- Keeps walls off a 549 g drone's four rotors, and carries its cover, lamps and battery socket.
- Datum: ground under the craft's centre; x across, y aft, z up.
- Rotors: (±63, ±52), tip radius 44.5, tips at z = 49 to 51.
- Base plate: top at z = 35; M2 holes at (±46.5, 0), (±19, ±81); 2.6 mm locating holes at (±41.5, 0).
- Cover: on z = 58, M2 screws at the same six points. Its camera frame, 26.6 wide, fills y = -97 to -80.
- Lamps: flat seats at y = -96, centres (±24.6, z 47), screws 9.3 either side. From each, a 1 mm heat strip, 17.2 wide, runs under the front screws to y = -78.
- Socket: centre (0, 85, 46), body 10.2 x 5.2, screws at x = ±8.5.
- Motor leads: 5.2 x 3 bundles on the plate, running inboard 22° toward the waist.
- A flat wall at 0.5 m/s meets two rings; blades must stay free.
- Within 260 x 230 mm overall; 150 yearly.

Two rings must absorb the impact before the blades touch. With a throat radius of 47.6 mm the gap is 3.1 mm, so each ring needs at least 0.549 x 0.5² / (2 x 0.0031²) = 7,100 N/m, or 7.1 N/mm. I estimate 9.5 N/mm for this shape, to be tested.

One PA12 powder print joins all four rings without fasteners. At 150 a year it also avoids a large mould with side actions for the socket, lamp and lead openings.

The rings are 9 mm high outboard and deepen to the plate beside the body, where they become the load path. Their walls thicken outboard, by 1.3 mm at the rear sides. A 2.2 mm web and a 3 mm rib tie each pair. Notches 9 mm wide and 4.2 mm high pass the motor leads. All six screw points take threaded inserts from above and below.

CAD program (CadQuery, mm):

```python
"""Guard frame."""

import math
import cadquery as cq

ROTOR_X, ROTOR_Y = 63, 52
QUARTERS = [(1, -1), (-1, -1), (-1, 1), (1, 1)]  # front left, front right, rear right, rear left
ROTORS = [(sx * ROTOR_X, sy * ROTOR_Y) for sx, sy in QUARTERS]
GAP = 0.3  # between printed pieces
M2_CLEAR = 2.4
INSERT_D = 3
PLATE_Z = 29
PLATE_T = 6
PLATE_TOP = PLATE_Z + PLATE_T
LEAD_STRUT = 22
PEG_X = 41.5
PEG_D = 2.2
RING_R, THROAT_R, DUCT_R, LIP_R = 50, 47.6, 47.9, 48.7
FRONT_SWELL, REAR_SWELL = (1, 1.4), (1.3, 2.3)
RING_TOP, THROAT_Z, RING_BOTTOM = 58, 51.5, 49
SKIRT_WAY = 20  # the deep part of each duct is centred on this angle
SKIRT = [(-12, RING_BOTTOM), (6, 47.5), (17, 42.5), (26, 37), (27, PLATE_TOP)]  # its lower edge: distance that way from the rotor, height
BROW = [(-36, RING_BOTTOM), (-17, 47), (2, 43.5), (14, 39.5), (21, PLATE_TOP)]  # the front rings deepen toward the lamps
RELIEF_R, RELIEF_ARC, RELIEF_Z = 49.2, (-14, 58), (36.5, 55)  # the duct wall is thinned beside the body
WEB_R, WEB_T, RIB_X, RIB_T, CROTCH_R = 29, 2.2, 69, 3, 1.3
NOTCH_W, NOTCH_H = 9, 4.2  # the motor leads pass under the duct wall
WAIST_SCREW_X, END_SCREW_X, END_SCREW_Y = 46.5, 19, 81
COLUMNS = [(s * WAIST_SCREW_X, 0) for s in (1, -1)] + [(sx * END_SCREW_X, sy * END_SCREW_Y) for sx, sy in QUARTERS]
COLUMN_D, WAIST_END, TAIL_Y, LAMP_PAD_Y = 7, 50.5, 89, -96
TAIL_CORNERS = [(25, 79), (22, 85), (12, TAIL_Y)]
TAIL_WALL_Y, TAIL_WALL_T, TIE_Y = 85, 1.5, -66  # the wall that carries the battery socket, and a tie behind the camera
LAMP_AIR_WAY, LAMP_AIR_W, LAMP_AIR_DEEP, LAMP_AIR_Z = -44, 9, 9, (39, 52.5)
NOSE_WINDOW, WINDOW_EDGE = [(16, -93.8), (34, -93.8), (20.5, -84)], 0.7
LAMP_LEAD_WAY = 4.8  # passes a lamp's plug
NOSE_HALF = 13.3
PILOT_SMALL = 1.25
LAMP_X = 24.6
LAMP_Z = 47
LAMP_SCREW_X = 9.3
LAMP_PILOT_DEEP = 5.4
LAMP_VENT = (13.6, 11)
LAMP_BOARD = (14, 17)
SHEET_T, LAMP_FOOT_W, LAMP_FOOT_END = 1, 17.2, -78  # the heat plate's foot is clamped to the base plate by a frame screw
XT30_W = 10.2
XT30_H = 5.2
XT30_Z = 46
XT30_SCREW_X = 8.5


def both_sides(half):
    """A closed outline, symmetric about its first coordinate's zero, from one half of it."""
    return [*half, *[(-a, b) for a, b in reversed(half) if a]]


def toward(quarter, angle):
    """The heading from the rotor in that quarter of the craft, at that angle from straight inboard toward the waist."""
    sx, sy = quarter
    return math.degrees(math.atan2(-sy * math.sin(math.radians(angle)), -sx * math.cos(math.radians(angle))))


PEGS = [(PEG_X, 0), (-PEG_X, 0)]


def guard_ring(front):
    """The duct round a right-hand front rotor or, turned end for end, a rear one: a bell mouth, deep beside the body and slim outboard."""
    outboard, endward = FRONT_SWELL if front else REAR_SWELL
    ring = (
        cq.Workplane("XY", origin=(-outboard / 2, -endward / 2, PLATE_TOP))
        .slot2D(math.hypot(outboard, endward) + 2 * RING_R, 2 * RING_R, math.degrees(math.atan2(endward, outboard)))
        .extrude(RING_TOP - PLATE_TOP)
        .faces(">Z")
        .edges()
        .chamfer(0.5)
    )
    bore = (
        cq.Workplane("XZ")
        .spline([(DUCT_R, RING_BOTTOM - 4), (THROAT_R, THROAT_Z), (LIP_R, RING_TOP)], tangents=[(0, 1), (0.6, 0.8)])
        .lineTo(0, RING_TOP)
        .lineTo(0, PLATE_TOP)
        .lineTo(DUCT_R, PLATE_TOP)
        .close()
        .revolve(360, (0, 0, 0), (0, 1, 0))
    )
    relief = (
        cq.Workplane("XZ")
        .polyline([(RELIEF_R, RELIEF_Z[0]), (RING_R + 1, RELIEF_Z[0] - 1), (RING_R + 1, RELIEF_Z[1] + 1), (RELIEF_R, RELIEF_Z[1])])
        .close()
        .revolve(RELIEF_ARC[1] - RELIEF_ARC[0], (0, 0, 0), (0, 1, 0))
        .rotate((0, 0, 0), (0, 0, 1), RELIEF_ARC[0])
    )
    under = under_edge(SKIRT).rotate((0, 0, 0), (0, 0, 1), SKIRT_WAY)
    if front:
        brow = cq.Workplane("XY").box(120, 50, 60, centered=False).translate((-60, -60, 0)).cut(under_edge(BROW))
        under = under.cut(brow)
    notch = (
        cq.Workplane("XY")
        .box(10, NOTCH_W, 2 * NOTCH_H)
        .translate((RING_R, 0, PLATE_TOP))
        .rotate((0, 0, 0), (0, 0, 1), LEAD_STRUT)
    )
    return ring.cut(bore).cut(relief).cut(under).cut(notch)


def under_edge(edge):
    """All that lies below a duct's rising lower edge."""
    smooth = [p for p in edge if p[1] > PLATE_TOP or edge is BROW]
    return (
        cq.Workplane("XZ")
        .spline(smooth, tangents=[(1, 0), (0.8, -0.6)])
        .lineTo(edge[-1][0] + 0.5, PLATE_TOP - 2)
        .lineTo(-55, PLATE_TOP - 2)
        .lineTo(-55, RING_BOTTOM)
        .close()
        .extrude(55, both=True)
    )


LAMP_SEATS = [(s * LAMP_X, LAMP_PAD_Y, LAMP_Z) for s in (1, -1)]
LOWER_INSERTS = [(x, y, PLATE_TOP + SHEET_T * (y < 0)) for x, y in COLUMNS]  # the front columns stand on the lamps' heat plates
POWER_INLET = (0, TAIL_WALL_Y, XT30_Z)


def ring_ties():
    """The curved web and the rib that tie a pair of rings, with rounded crotches."""
    web_x = ROTOR_X + math.sqrt((RING_R - GAP + WEB_R) ** 2 - ROTOR_Y ** 2)
    height = RING_TOP - RING_BOTTOM - 0.8
    outer_w, inner_w = web_x - WEB_R - RIB_X + 7, RIB_X - WAIST_END
    opening = (
        cq.Sketch()
        .push([(RIB_X + RIB_T / 2 + outer_w / 2, 0)])
        .rect(outer_w, ROTOR_Y)
        .reset()
        .push([(RIB_X - RIB_T / 2 - inner_w / 2, 0)])
        .rect(inner_w, ROTOR_Y)
        .reset()
        .push([(web_x, 0)])
        .circle(WEB_R + WEB_T, mode="s")
        .reset()
        .push(ROTORS)
        .circle(RING_R - GAP, mode="s")
        .reset()
        .vertices()
        .fillet(CROTCH_R)
    )
    base = (0, 0, RING_BOTTOM + 0.2)
    plan_w = web_x - WEB_R + 7 - ROTOR_X
    return (
        cq.Workplane("XY", origin=base)
        .moveTo(ROTOR_X + plan_w / 2, 0)
        .rect(plan_w, ROTOR_Y)
        .extrude(height)
        .cut(cq.Workplane("XY", origin=base).placeSketch(opening).extrude(height))
        .moveTo(web_x, 0)
        .circle(WEB_R)
        .cutBlind(height)
        .pushPoints(ROTORS)
        .circle(RING_R - 0.9)
        .cutBlind(height)
    )


def nose_block():
    """Joins the left front ring to the nose, and carries its lamp."""
    height = RING_TOP - PLATE_TOP
    window = cq.Sketch().polygon([*NOSE_WINDOW, NOSE_WINDOW[0]]).vertices().fillet(1.4)
    block = (
        cq.Workplane("XY", origin=(0, 0, PLATE_TOP))
        .polyline([(NOSE_HALF + GAP, LAMP_PAD_Y), (41, LAMP_PAD_Y), (25, -72), (17, -72), (NOSE_HALF + GAP, -78)])
        .close()
        .extrude(height)
        .cut(cq.Workplane("XY", origin=(0, 0, PLATE_TOP)).placeSketch(window).extrude(height))
        .pushPoints(ROTORS[:1])
        .circle(RING_R - 0.8)
        .cutBlind(height)
        .faces(">Z")
        .edges(cq.selectors.BoxSelector((15, -95, RING_TOP - 1), (35, -83, RING_TOP + 1), boundingbox=True))
        .fillet(WINDOW_EDGE)
    )
    # the lamp's leads leave the window, and run aft in a channel
    leads = cq.Workplane("XY", origin=(NOSE_HALF, LAMP_PAD_Y + LAMP_PILOT_DEEP + 0.8, LAMP_Z))
    return block.cut(
        leads.box(2 * LAMP_LEAD_WAY, LAMP_LEAD_WAY, LAMP_LEAD_WAY, centered=(False, False, True))
    ).cut(
        leads.box(LAMP_LEAD_WAY - 1, 25, LAMP_LEAD_WAY, centered=(False, False, True))
    )


front, rear, ties, block = guard_ring(True), guard_ring(False).mirror("XZ"), ring_ties(), nose_block()
frame = (
    front.translate((-ROTOR_X, -ROTOR_Y, 0))
    .union(rear.translate((-ROTOR_X, ROTOR_Y, 0)))
    .union(block.mirror("YZ"))
    .union(ties.mirror("YZ"))
)
frame = frame.union(frame.mirror("YZ"))

# waist blocks and tail wall, with their screw columns
waist = (
    cq.Workplane("XY", origin=(0, 0, PLATE_TOP))
    .polyline(both_sides([(25, END_SCREW_Y - 5), *TAIL_CORNERS[:2], (15, TAIL_Y - 1.2), (13, TAIL_WALL_Y)]))
    .close()
    .extrude(RING_TOP - PLATE_TOP)
    .polyline(both_sides([(17, END_SCREW_Y - 6), (15, TAIL_WALL_Y - TAIL_WALL_T)]))
    .close()
    .cutBlind(RING_TOP - PLATE_TOP)
    .pushPoints([(s * (WAIST_END + WAIST_SCREW_X) / 2, 0) for s in (1, -1)])
    .rect(WAIST_END - WAIST_SCREW_X, 20)
    .extrude(RING_TOP - PLATE_TOP)
    .pushPoints([(x, y) for x, y in COLUMNS if y >= 0])
    .circle(COLUMN_D / 2)
    .extrude(RING_TOP - PLATE_TOP)
    .pushPoints(ROTORS)
    .circle(RING_R - 0.8)
    .cutBlind(RING_TOP - PLATE_TOP)
)
frame = frame.union(waist)

# the battery socket's mouth and its two screws
frame = frame.cut(
    cq.Workplane("XZ", origin=POWER_INLET)
    .rect(XT30_W + 2 * GAP, XT30_H + 2 * GAP)
    .extrude(3 * TAIL_WALL_T / 2, both=True)
).cut(
    cq.Workplane("XZ", origin=POWER_INLET)
    .pushPoints([(XT30_SCREW_X, 0), (-XT30_SCREW_X, 0)])
    .circle(M2_CLEAR / 2)
    .extrude(3 * TAIL_WALL_T / 2, both=True)
)

for s in (1, -1):  # the ducts are open behind the lamps, and cool them
    frame = frame.cut(
        cq.Workplane("XY")
        .box(LAMP_AIR_DEEP, LAMP_AIR_W, LAMP_AIR_Z[1] - LAMP_AIR_Z[0], centered=(False, True, True))
        .edges("|X")
        .fillet(2)
        .translate((THROAT_R - 2.5, 0, 0))
        .rotate((0, 0, 0), (0, 0, 1), toward((s, -1), LAMP_AIR_WAY))
        .translate((s * ROTOR_X, -ROTOR_Y, sum(LAMP_AIR_Z) / 2))
    )

# sills that carry the locating pegs, and the tie
sills = (
    cq.Workplane("XY", origin=(0, 0, PLATE_TOP))
    .pushPoints([(s * (PEG_X + 2), 0) for s in (1, -1)])
    .rect(8, 20)
    .extrude(2.5)
    .moveTo(0, TIE_Y)
    .rect(40, 3)
    .extrude(2.5)
    .pushPoints(ROTORS)
    .circle(RING_R - 1.2)
    .cutBlind(2.5)
)
pegs = cq.Workplane("XY", origin=(0, 0, PLATE_TOP)).pushPoints(PEGS).circle(PEG_D / 2).extrude(-2)
frame = frame.union(sills).union(pegs).faces("<Z").edges().chamfer(0.4)

frame = frame.cut(
    cq.Workplane("XY", origin=(0, 0, RING_TOP)).pushPoints(COLUMNS).circle(INSERT_D / 2).extrude(-5.5)
).cut(
    cq.Workplane("XY").pushPoints(LOWER_INSERTS).cylinder(5.5, INSERT_D / 2, centered=(True, True, False))
)

# behind each lamp: pilot holes, a seat for its heat plate that runs on under the column, and a hole for air and leads
top, back, under = LAMP_Z + LAMP_BOARD[1] / 2 + GAP, LAMP_PAD_Y + SHEET_T, PLATE_TOP + SHEET_T
for place in LAMP_SEATS:
    pilots = (
        cq.Workplane("XZ", origin=place)
        .pushPoints([(LAMP_SCREW_X, 0), (-LAMP_SCREW_X, 0)])
        .circle(PILOT_SMALL / 2)
        .extrude(-LAMP_PILOT_DEEP)
    )
    seat = (
        cq.Workplane("YZ", origin=(place[0], 0, 0))
        .polyline([(LAMP_PAD_Y, top), (LAMP_PAD_Y, PLATE_TOP), (back + SHEET_T, PLATE_TOP), (back + SHEET_T, under), (back, under + SHEET_T), (back, top)])
        .close()
        .extrude(LAMP_BOARD[0] / 2 + GAP, both=True)
    )
    foot = cq.Workplane("XY", origin=(place[0], LAMP_PAD_Y, PLATE_TOP)).box(
        LAMP_FOOT_W + 2 * GAP, LAMP_FOOT_END - LAMP_PAD_Y + GAP, SHEET_T, centered=(True, False, False)
    )
    vent = cq.Workplane("XZ", origin=place).rect(*LAMP_VENT).extrude(-3)
    frame = frame.cut(pilots).cut(seat).cut(foot).cut(vent)

result = frame
```
